This is the lower half of a camera head's fork. It carries the camera's lower pivot and tilt drive, and keeps out 1 bar of water. 60 a year.

Datum: ball centre, x aft, z up.
- Head shell above z -19.5, half width 33 at x 14 to 37, 24.5 at -19, 10 at -30. Threads M2.5 at x 35 and 45, y ±19.6; 3 mm dowels at x 40, y ±25.5. An O-ring in the shell's joint face seals against this part; the middle of its cord runs at x 31.9 and 50.1, y ±16.6.
- Pivot at x 0: two seals 10 × 14 × 3 from the joint down, then a bearing 8 × 12 × 3.5 from z -26 to -29.5.
- Gears at z -30.5 to -33.5: 26 mm across at x 0, 25 mm at x 24.5 on a 3 mm pin.
- Stop pin, 2.5 mm, on the first gear: radius 9, rising to z -27.5, swinging ±110° about forward, 77 N.
- Motor at x 41: 12 mm, face z -23, boss 5, screws at y ±4.5; its 10 mm pinion is below.
- Leads pass at x 41, y 10.5.
- A flat cover closes at z -34.

Everything about the tilt drive meets in this piece, so I mill it from one aluminium block; the pivot and motor bores then share one setting. It is 14.5 mm thick and continues the shell's faceted outline.

- From above, the pivot bore steps from 14 mm for both seals to 12 mm for the bearing, with a 10.6 mm hole on through.
- From below, the gear room is 3.7 mm deep, with 0.6 mm round the larger gear and 0.2 mm above both.
- A keel pad, 46 mm wide, brings the underside down to the flat joint, and gives the O-ring groove and the cover's M2.5 threads solid metal.
- The stop pin runs in a curved groove, 3 mm wide and 3.2 mm deep. Its ends are the stops, so no extra piece is needed. It keeps 1.5 mm to the bearing bore.
- The motor stands 3.5 mm deep on a 1.7 mm wall, and its pinion has a pocket below.
- The gear pin and dowels press into blind holes, so no water can pass them.

The model, in CadQuery:

```python
"""Lower cheek."""

import math
import cadquery as cq

LEFT, RIGHT = SIDES = -1, 1
PITCH = {2.5: 0.45}
CORE = {2.5: 2.05}
CLEAR = {1.6: 1.8, 2.5: 2.8}
RUN_OUT = 1.6  # pitches from screw tip to thread end, and from there to the drill's shoulder
LEAD_IN = 0.3  # chamfer at seats
TIGHT = 0.02
SEAT_TIGHT = 0.01
MR128 = (8, 12, 3.5)
TILT_SEAL = (10, 14, 3)
HEAD_GROOVE = 1.6
HEAD_GROOVE_DEEP = 0.78
FINE_M = 0.5
PINION_TEETH = 18
HEAD_MOTOR, HEAD_MOTOR_PCD, HEAD_MOTOR_BOSS = (12, 14, 15, 4, 3, 10), 9, 5
TILT_RANGE = 110
HEAD_ROWS = [(59, 27.5, 20.5, 6.5), (37, 33, 33.5, 9), (14, 33, 32, 8.5), (-19, 24.5, 27, 5.5), (-30, 10, 23.5, 2.5)]  # x, half width, half height, chamfer
FORK_X, FORK_HALF = 30, 19.5
TILT_TEETH = 50
TILT_IDLER_TEETH = 48
TILT_PIN = 3
TILT_IDLER_X = FINE_M * (TILT_TEETH + TILT_IDLER_TEETH) / 2
TILT_MOTOR_X = TILT_IDLER_X + FINE_M * (TILT_IDLER_TEETH + PINION_TEETH) / 2
HEAD_SEAL_OFF = 1.6
GEAR_ROOM_R = 13.6
GEAR_ROOM_END = 47
GEAR_ROOM_TOP = -30.3
TILT_MOTOR_Z = -23
MOTOR_WALL = 1.7
PAD_OFF = 9.4
PAD_END = 51
PAD_Z = -34
CHEEK_LEAD_Y = 10.5
CHEEK_SCREWS, KEEL_SCREWS, CHEEK_DOWEL = [(45, 19.6), (35, 19.6)], [(12, 19.6), (-11.5, 15)], (40, 25.5)
TRUNNION_BORE = 4
TILT_BEARING_Z = -29.5
STOP_R = 9
STOP_GROOVE_W = 3
STOP_GROOVE_DEEP = 3.2

CHEEK_HOLES = [(x, s * y) for x, y in CHEEK_SCREWS for s in SIDES]
KEEL_HOLES = [(x, s * y) for x, y in KEEL_SCREWS for s in SIDES]
DOWEL_HOLES = [(CHEEK_DOWEL[0], s * CHEEK_DOWEL[1]) for s in SIDES]
TILT_MOTOR_HOLES = [(TILT_MOTOR_X, s * HEAD_MOTOR_PCD / 2) for s in SIDES]


def plan(x0, x1, half, height):
    """A block about the middle line, up from the pad's face."""
    return cq.Workplane(origin=((x0 + x1) / 2, 0, PAD_Z)).box(x1 - x0, 2 * half, height, centered=(True, True, False))


def drilled(points, z, d, depth):
    """Holes that start at the height z; they go up if depth is positive, else down."""
    return cq.Workplane(origin=(0, 0, z)).pushPoints(points).circle(d / 2).extrude(depth)


def pointed(points, z, d, depth):
    """A blind hole that ends in the drill's point."""
    way = cq.Vector(0, 0, math.copysign(1, depth))
    tip = cq.Solid.makeCone(d / 2, 0, 0.3 * d, cq.Vector(0, 0, depth), way)
    tips = cq.Workplane(origin=(0, 0, z)).pushPoints(points).eachpoint(lambda loc: tip.moved(loc), True)
    return drilled(points, z, d, depth).union(tips)


def head_skin():
    rows = []
    for x, half, high, edge in HEAD_ROWS:
        corners = [
            (half, edge - high), (half, high - edge),
            (half - edge, high), (edge - half, high),
            (-half, high - edge), (-half, edge - high),
            (edge - half, -high), (half - edge, -high),
        ]
        rows.append(cq.Wire.makePolygon([cq.Vector(x, y, z) for y, z in corners], close=True))
    return cq.Workplane(obj=cq.Solid.makeLoft(rows, True))


def keel(r, end, corner, height):
    """A block that is round about the tilt axis and square behind."""
    return (
        cq.Workplane(origin=(0, 0, PAD_Z))
        .moveTo(0, r)
        .threePointArc((-r, 0), (0, -r))
        .lineTo(end - corner, -r)
        .tangentArcPoint((corner, corner))
        .lineTo(end, r - corner)
        .tangentArcPoint((-corner, corner))
        .close()
        .extrude(height)
    )


def keel_pad(height):
    return keel(GEAR_ROOM_R + PAD_OFF, PAD_END, 3, height).intersect(plan(HEAD_ROWS[-2][0], PAD_END, 50, height))


def gear_room(off, height):
    return keel(GEAR_ROOM_R + off, GEAR_ROOM_END + off, 3.2 + off, height)


def band(off, width, depth):
    """A seal's groove, round the gear room at the distance off."""
    return gear_room(off + width / 2, depth).cut(gear_room(off - width / 2, depth))


def polar(r, angle):
    return r * math.cos(math.radians(angle)), r * math.sin(math.radians(angle))


def stop_groove():
    """The stop pin's way; it ends just past each end of the tilt's range."""
    start, end = 180 - TILT_RANGE, 180 + TILT_RANGE
    half = STOP_GROOVE_W / 2
    inner, outer = STOP_R - half, STOP_R + half
    (x0, y0), (dx0, dy0) = polar(STOP_R, start), polar(half, start - 90)
    (x1, y1), (dx1, dy1) = polar(STOP_R, end), polar(half, end + 90)
    return (
        cq.Workplane(origin=(0, 0, GEAR_ROOM_TOP))
        .moveTo(*polar(outer, start))
        .threePointArc((-outer, 0), polar(outer, end))
        .threePointArc((x1 + dx1, y1 + dy1), polar(inner, end))
        .threePointArc((-inner, 0), polar(inner, start))
        .threePointArc((x0 + dx0, y0 + dy0), polar(outer, start))
        .close()
        .extrude(STOP_GROOVE_DEEP)
    )


def make_lower_cheek():
    thick = -FORK_HALF - PAD_Z
    top = [(0, 0)]
    motor = [(TILT_MOTOR_X, 0)]
    motor_room = plan(TILT_MOTOR_X - 5.6, TILT_MOTOR_X + 5.6, 6.8, TILT_MOTOR_Z - MOTOR_WALL - PAD_Z).edges("|Z").fillet(3.2)
    seal_r = TILT_SEAL[1] / 2
    lead_in = cq.Workplane(
        obj=cq.Solid.makeCone(seal_r, seal_r + LEAD_IN, LEAD_IN, cq.Vector(0, 0, -FORK_HALF - LEAD_IN), cq.Vector(0, 0, 1))
    )
    thread_end = 4.5 + RUN_OUT * PITCH[2.5]
    return (
        head_skin()
        .intersect(plan(-2 * FORK_X, 3 * FORK_X, 50, thick))
        .union(keel_pad(thick))
        .cut(gear_room(0, GEAR_ROOM_TOP - PAD_Z))
        .cut(band(HEAD_SEAL_OFF, HEAD_GROOVE, HEAD_GROOVE_DEEP))
        .cut(motor_room)
        .cut(stop_groove())
        .cut(drilled(top, -FORK_HALF, TILT_SEAL[1], -2 * TILT_SEAL[2]))
        .cut(lead_in)
        .cut(drilled(top, -FORK_HALF, MR128[1] - SEAT_TIGHT, TILT_BEARING_Z + FORK_HALF))
        .cut(drilled(top, -FORK_HALF, MR128[1] - 1.4, -thick))
        .cut(drilled(motor, -FORK_HALF, HEAD_MOTOR[0] + 0.4, TILT_MOTOR_Z + FORK_HALF))
        .cut(drilled(motor, -FORK_HALF, HEAD_MOTOR_BOSS + 0.1, -thick))
        .cut(drilled([(TILT_MOTOR_X, CHEEK_LEAD_Y)], -FORK_HALF, TRUNNION_BORE, -thick))
        .cut(drilled(TILT_MOTOR_HOLES, TILT_MOTOR_Z - MOTOR_WALL, CLEAR[1.6], MOTOR_WALL))
        .cut(pointed([(TILT_IDLER_X, 0)], GEAR_ROOM_TOP, TILT_PIN - TIGHT, 5.3))
        .cut(pointed(DOWEL_HOLES, -FORK_HALF, TILT_PIN - TIGHT, -4.7))
        .cut(drilled(CHEEK_HOLES, PAD_Z, CLEAR[2.5], thick))
        .cut(drilled(KEEL_HOLES, PAD_Z, 2.5, thread_end))
        .cut(pointed(KEEL_HOLES, PAD_Z, CORE[2.5], thread_end + RUN_OUT * PITCH[2.5]))
    )


result = make_lower_cheek()
```
